Two small pneumatic grippers hang from each side of a robot's gripper frame, and this part carries one such pair; with two to a frame, 2,000 are needed a year. Along its length, from the middle: a backing plate reaches to ±67.5 mm and holds it from behind with M5 screws at ±40; the grippers sit on its outer side at ±112, each on two M5 screws 16 mm apart, and must be movable when the moulding changes; a sensor bracket may need the front face, with M5 screws at ±9. Each gripper with its share of the moulding pulls with about 15 N at 3 g, in warm, oily air.

Because the grippers have to move, I use a bar with a slot along every side rather than drilled holes. Slot nuts then take the plate behind, the grippers outside and the sensor in front, all at any position.

The load is light: the plate can't hold the bar back when a gripper pulls forward, so the lever counts from the screws at ±40, and 15 N acting 72 mm beyond them is 1.1 N m. A standard 25 mm square extrusion in 6063-T6 carries that easily, and its slots are 6.2 mm wide at the mouth, right for M5 nuts.

At 272 mm long, the bar runs 16 mm past the outermost gripper screw, so the nut there is fully held. The only work is to saw it to length and tumble off the burrs. The bare aluminium needs no coating here.

The model, in FreeCAD:

```python
"""Upright."""

import FreeCAD as App
import Part
from FreeCAD import Vector

BAR = 25
UPRIGHT_L = 272
SLOT = [(3.1, 0), (3.1, 2), (5.7, 2), (5.7, 4), (2.8, 7.5)]  # half of it: across, deep
BAR_BORE = 4.2
SIDE = [(0.8 - BAR / 2, 0), *[(-u, v) for u, v in SLOT], *SLOT[::-1], (BAR / 2 - 0.8, 0)]
length = UPRIGHT_L

BAR_OUTLINE = []
for k in range(4):
    turn = App.Rotation(Vector(0, 0, 1), 90 * k)
    for u, v in SIDE:
        BAR_OUTLINE.append(turn.multVec(Vector(u, v - BAR / 2, -length / 2)))

profile = Part.Face(Part.makePolygon(BAR_OUTLINE + BAR_OUTLINE[:1]))
bar = profile.extrude(Vector(0, 0, length))
bore = Part.makeCylinder(BAR_BORE / 2, length + 2, Vector(0, 0, -length / 2 - 1))

result = bar.cut(bore)
Part.show(result)
```
